This part holds the lower end cover of a 400 kg robot and, at the front, its bumper and a towing eye. Take the cover's M10 screw as the datum.

The eye, also M10, sits 52 mm above it. The only structure to fix to is a cross member of 40 mm square steel tube, whose outer face runs from 69 to 29 mm below the datum, with its corners rounded to 5 mm. The frame's side rail, of the same tube, ends open and flush with that face, starting 26 mm outboard of the datum. Cover and bumper bear against the part's front, so nothing may stand out there.

By mistake, one eye may be given the whole tow alone, straight ahead, up to the 2.8 kN at which locked tyres slide. It lives behind a vented cover, in rain and plant air. Quantity: 240 a year.

The eye pulls 81 mm above the top of the cross member, so the plate is a cantilever: 2.8 kN x 81 mm = 227 N m. I cut it from 9.53 mm S235 and make the foot 80 mm wide. At the top of the cross member that gives 1.21 cm³ and 187 MPa, under the steel's yield of 235 but with little to spare.

The wide foot also reaches 14 mm past the cross member's end on to the side rail, so the weld along the top of the tubes ties into both; its outer side lies over the rail's open end and gets no bead. It starts 10 mm above the tube's lower edge, which leaves flat metal for the bead.

Above the foot the load's lever shrinks, and the sides taper to 36 mm at the top. Both M10 threads are tapped straight into the plate, over six turns deep, so no nut has to be reached from behind. The profile is laser-cut flat, and its front stays plain for the cover.

CAD program (build123d, mm):

```python
"""Apron lug. The lower thread takes the apron's screw or the bumper's bolt, the upper one a tow eye. Its wide foot, welded to cross member and rail, bears the whole pull of a tow."""

from build123d import *

WALL = 9.53
TUBE = 40
FRAME_LOW = 145
APRON_LUG_FOOT = 80
APRON_SCREW_Z = 214
TOW_Z = 266


def outline(plane, points):
    """A polygon; a third figure rounds that corner, or chamfers it if negative."""
    with BuildSketch(plane) as sketch:
        Polygon(*[p[:2] for p in points], align=None)
        for u, v, size in (p for p in points if len(p) > 2):
            corner = sketch.vertices().sort_by_distance((u, v, 0))[0]
            fillet(corner, size) if size > 0 else chamfer(corner, -size)
    return sketch.sketch


def section(*points):
    """Half the section of a round piece, as (diameter, z, corner)."""
    return outline(Plane.XZ, [(d / 2, *rest) for d, *rest in points])


def mirrored(points):
    """The points, then their images across the middle."""
    return [*points, *[(-u, *rest) for u, *rest in points[::-1]]]


class Drilled(BasePartObject):
    """A hole into the face at each place; a blind one ends in the drill's point."""

    def __init__(self, d, depth, blind=False):
        tip = depth + (0.3 * d if blind else 0)
        super().__init__(Solid.revolve(section((0, 1), (d, 1), (d, -depth), (0, -tip)).face(), 360, Axis.Z), mode=Mode.SUBTRACT)


eye = TOW_Z - APRON_SCREW_Z
with BuildPart() as lug:
    extrude(outline(Plane.XY, mirrored([(APRON_LUG_FOOT / 2, FRAME_LOW + 10 - APRON_SCREW_Z, 3), (APRON_LUG_FOOT / 2, FRAME_LOW + TUBE - APRON_SCREW_Z, 10), (18, eye + 16, 10)])), -WALL)
    with Locations((0, 0), (0, eye)):
        Drilled(10, WALL)

result = lug.part
```
